Design the frame of a small indoor robot car, 10 a year. The datum is the centre of its top face: x right, y forward, depths downward. The floor is at depth 57, and 12 mm above it must stay free.

- Two gearmotors, axes along x at y -50, depth 22: gearbox 37 mm in diameter, 46 mm of body inside the wall plus a 2.5 mm end boss, M14 x 1 nose 9 mm long, 25 mm ring nut outside. Each weighs 1.2 N, centred 23 mm inside the wall.
- Two M10 axle bushes at y 59, depth 22.
- Battery tray, 98 mm wide and 37 mm high, entering from the rear. It rests at depth 39 on M3 screws at x ±44, y -82.
- Two M4 fork screws at x ±25.2, y 87.
- Plugs and a voltage converter hanging from a circuit board on top, within x -13 to 9 and y -2 to 31.

Rear wheels start at x ±55. Each pushes up with 3.4 N, 14 mm outside the wall, and in a turn takes up to 3.4 N sideways at the floor.

Everything hangs from one top face and two side walls, so the frame is a folded channel: 1 mm DC01, laser cut, bent and powder coated. It is 190 x 104 mm with walls 40 mm deep, which leaves 17 mm to the floor.

The motors set the width. Two bodies take 92 of the 102 mm inside, and only 5 mm remain between their end bosses. A 9 mm nose can't back out of a round hole in that space. So each wall has a 14.3 mm slot, open downward with R3 at its mouth, and the motor is lifted in.

In a turn, wheel and motor bend the wall most at its top fold, 57 mm above the floor, with 3.4 x 14 + 3.4 x 57 + 1.2 x 23 = 269 N mm. On 40 mm of sheet that is 269 / 6.7 = 40 MPa, far below yield.

Two tabs, 24 x 13 mm, fold inward at the rear to carry the tray. A relief slot 2 mm wide separates each tab's bend from the wall ahead of it. A 25 x 38 mm window lets the plugs through.

The model, in CadQuery:

```python
"""Chassis. z is up from the floor, so the top face lies at z = 57."""

import cadquery as cq

SHEET, BEND_R, CORNER_R = 1, 1.5, 3
DECK_L, DECK_W, DECK_Z = 190, 104, 57
FLANGE_H = 40
FLANGE_Z = DECK_Z - FLANGE_H
REAR_Y, FRONT_Y, AXLE_Z = -50, 59, 35
NOSE_SLOT, BUSH_HOLE = 14.3, 10.3  # the motor's nose rises straight up the slot, and the car's weight keeps it in the slot's round end
TAB_L, TAB_W, RELIEF_W, RELIEF_H = 24, 13, 2, 4  # two tabs at the rear end carry the battery tray
TAB_Y = (TAB_L - DECK_L) / 2
TRAY_SCREWS, TRAY_HOLE = [(x, TAB_Y + 1) for x in (-44, 44)], 3.4
WINDOW_AT, WINDOW = (-2.5, 16.5), (25, 38, 3)  # under the circuit board, for its plugs and for air to the copper that cools its motor driver
STRIP_HOLE = 4.4
FORK_X, FORK_Y = 25.2, 94
FOOT_SCREW_AT = 7

channel = (
    cq.Workplane("XY", origin=(0, 0, FLANGE_Z))
    .box(DECK_W, DECK_L, FLANGE_H, centered=(True, True, False))
    .edges("|Y and >Z")
    .fillet(BEND_R + SHEET)
    .faces("<Z or <Y or >Y")
    .shell(-SHEET)
    .edges("|X and <Z")
    .edges(">Y")
    .fillet(CORNER_R)
)

wall_cuts = (
    cq.Workplane("YZ")
    .moveTo(REAR_Y, 0)
    .slot2D(2 * AXLE_Z + NOSE_SLOT, NOSE_SLOT, 90)
    .moveTo(FRONT_Y, AXLE_Z)
    .circle(BUSH_HOLE / 2)
    .moveTo(TAB_Y + (TAB_L + RELIEF_W) / 2, FLANGE_Z)
    .slot2D(2 * RELIEF_H, RELIEF_W, 90)
    .extrude(DECK_W, both=True)
    .moveTo(TAB_Y, FLANGE_Z)
    .rect(TAB_L, 2 * (RELIEF_H - RELIEF_W / 2))
    .extrude(DECK_W, both=True)
)

tab = (
    cq.Workplane("XY", origin=(DECK_W / 2 - TAB_W, TAB_Y, FLANGE_Z))
    .box(TAB_W, TAB_L, RELIEF_H, centered=(False, True, False))
    .edges(">X and <Z")
    .fillet(BEND_R + SHEET)
    .faces("<X or >Z or <Y or >Y")
    .shell(-SHEET)
    .edges("|Z and <X")
    .fillet(CORNER_R)
)

window = (
    cq.Workplane("XY", origin=(*WINDOW_AT, DECK_Z))
    .rect(WINDOW[0], WINDOW[1])
    .extrude(-SHEET)
    .edges("|Z")
    .fillet(WINDOW[2])
)
strip_holes = (
    cq.Workplane("XY", origin=(0, 0, DECK_Z))
    .pushPoints([(s * FORK_X, FORK_Y - FOOT_SCREW_AT) for s in (-1, 1)])
    .circle(STRIP_HOLE / 2)
    .extrude(-SHEET)
)
tray_holes = (
    cq.Workplane("XY", origin=(0, 0, FLANGE_Z))
    .pushPoints(TRAY_SCREWS)
    .circle(TRAY_HOLE / 2)
    .extrude(SHEET)
)

result = (
    channel.cut(wall_cuts)
    .edges("|X and <Z")
    .filter(lambda e: abs(e.Center().y - REAR_Y) < NOSE_SLOT)
    .fillet(CORNER_R)
    .union(tab)
    .union(tab.mirror("YZ"))
    .cut(window)
    .cut(strip_holes)
    .cut(tray_holes)
)
```
